We need a housing that holds one axle bearing of a wheeled indoor machine. It sits against the inside of a 3 mm steel chassis wall; take that inner face as datum. The wall has a slot 26.3 wide, open at the bottom and round at the top around the axle's centre, so that axle and housing go in together from below.

The bearing is a sealed 17 x 35 x 10. At the front wall its outer end lies 3 mm from the datum. At the rear it lies 5 mm away, with a wave washer 34.6 across and 60 N strong in the 2 mm between. A rotating spacer, 22 in diameter, runs out through the wall. The wheel beside it loads it with up to 350 N. One design must serve both walls; 800 a year.

The housing has to find the axle's centre by itself, because the slot is open below. A 26 mm pilot, 2.5 long with a 0.4 chamfer, enters the slot's round top and takes the wheel's load there: 350/(26 x 2.1) = 6.4 MPa.

The part is round, so I turn it from 6061-T6 bar, 56 in diameter and 16 long behind the pilot. The 35 mm seat is 13 deep behind a 3 mm lip. That holds the bearing alone at the front, and bearing plus washer at the rear. A 30 mm relief, 1 deep, keeps the lip off the inner ring, and a 23 mm bore clears the spacer by 0.5 all round.

Three M5 threads on a 46 circle take screws from outside the wall. They leave 3 mm of metal to the seat, and the two lower ones stand clear of the slot. Anodising is masked at the seat to keep its fit.

The part in build123d (millimetres):

```python
"""Bearing housing. z = 0 lies on the wall's inner face and z points into the machine; x points up, so that one thread is above the axle and two are below."""

import math
from build123d import *

CUT = Mode.SUBTRACT
BEARING = (17, 35, 10)  # 6003-2RS
HOUSING_D, HOUSING_L, HOUSING_LIP, HOUSING_PCD = 56, 16, 3, 46
PILOT_D, PILOT_L, PILOT_BORE, RELIEF_D = 26, 2.5, 23, 30


def ring(d, count, start=0):
    return [(d / 2 * math.cos(a), d / 2 * math.sin(a)) for a in (math.radians(start + 360 * k / count) for k in range(count))]


def outline(corners):
    """A sketch from corners (u, v) or (u, v, radius)."""
    with BuildSketch() as sketch:
        Polygon(*[c[:2] for c in corners], align=None)
        for radius in sorted({c[2] for c in corners if len(c) > 2 and c[2]}):
            fillet([sketch.vertices().sort_by_distance((*c[:2], 0))[0] for c in corners if c[2:] == (radius,)], radius)
    return sketch.sketch


def rod(d, zs, spots=((0, 0),), mode=Mode.ADD):
    with Locations(*[(x, y, sum(zs) / 2) for x, y in spots]):
        Cylinder(d / 2, abs(zs[1] - zs[0]), mode=mode)


def turned(profile, mode=Mode.ADD):
    """Revolves corners (radius, z) about z."""
    revolve(Plane.XZ * outline(profile), Axis.Z, mode=mode)


HOUSING_BORE = [(BEARING[1] / 2 + 0.5, HOUSING_L), (BEARING[1] / 2, HOUSING_L - 0.5), (BEARING[1] / 2, HOUSING_LIP), (RELIEF_D / 2, HOUSING_LIP), (RELIEF_D / 2, HOUSING_LIP - 1), (PILOT_BORE / 2, HOUSING_LIP - 1), (PILOT_BORE / 2, -PILOT_L)]
HOUSING_PILOT = [(PILOT_D / 2 - 0.4, -PILOT_L), (PILOT_D / 2, 0.4 - PILOT_L), (PILOT_D / 2, 0), (HOUSING_D / 2, 0)]

with BuildPart() as p:
    turned([*HOUSING_BORE, *HOUSING_PILOT, (HOUSING_D / 2, HOUSING_L)])
    rod(5, (0, HOUSING_L), ring(HOUSING_PCD, 3), CUT)

result = p.part
```
